A 200 kg cleaning robot is pushed by a tubular loop handle. This part ties the handle's two ends to the rear mast.

Interfaces, from the centre line and the height of the handle's root axis:
- Mast: two upright steel edges facing forward, each 4 mm thick, outer faces at ±85, ending 19 above the axis.
- Handle ends: flat tongues 12 thick and 24.7 high, lying against the front from ±90 to ±139. Beyond that they thicken to a full round of 25, which must stay free.
- Each tongue has two M8 × 20 screws, at 102 and 126, driven from the front. Nobody can reach a nut behind.

Load: 500 N at the middle of the grip, 127.5 behind the root axis and 28 above it, backward, forward or down; half goes to each end. The handle must not turn.

Indoors and damp; the frame is painted after welding. 2,000 a year.

With no access behind, the screws need threads in the part itself, and the tongues need a flat face against turning. A plain bar does both: S235, 8 mm thick, laser cut, drilled and tapped M8, then welded across the mast's two edges. A 20 mm screw through a 12 mm tongue leaves 8 mm, so the thread is used over the full thickness.

The bar is 276 long and ends at ±138, 1 short of where the tongues thicken. Its height of 30 backs the whole 24.7 of the tongue and leaves 11 above and below each hole.

A pull puts at most 250 N × 102 mm = 25.5 N m on the section at the inner hole. With 22 mm of width left there, that is 109 MPa. As the grip lies 28 above the axis, the pull also twists each end with 7 N m, 22 MPa in shear on the two strips of 11 × 8 beside the hole; together that makes 115 MPa. A downward push twists each end with 250 N × 127.5 mm = 31.9 N m, about 100 MPa in shear if each strip takes half; S235 yields in shear at 136. S235 bears both.

The part in build123d (millimetres):

```python
"""Handle stay. Welded across the legs of the rear mast; z = 0 on its back."""

from build123d import *

SIDES = (1, -1)  # left, right
HANDLE_ROOT = 90
PLUG_TONGUE = 49
PLUG_SCREWS = (12, 36)
STAY_T, STAY_HEIGHT = 8, 30


def holes(spots, diameter):
    """Round faces, for a sketch."""
    return [Face(Wire.make_circle(diameter / 2, Plane((x, y, 0)))) for x, y in spots]


with BuildPart() as stay:
    with BuildSketch():
        RectangleRounded(2 * (HANDLE_ROOT + PLUG_TONGUE - 1), STAY_HEIGHT, 4)
        add(holes([(s * (HANDLE_ROOT + along), 0) for s in SIDES for along in PLUG_SCREWS], 8), mode=Mode.SUBTRACT)
    extrude(amount=STAY_T)

result = stay.part
```
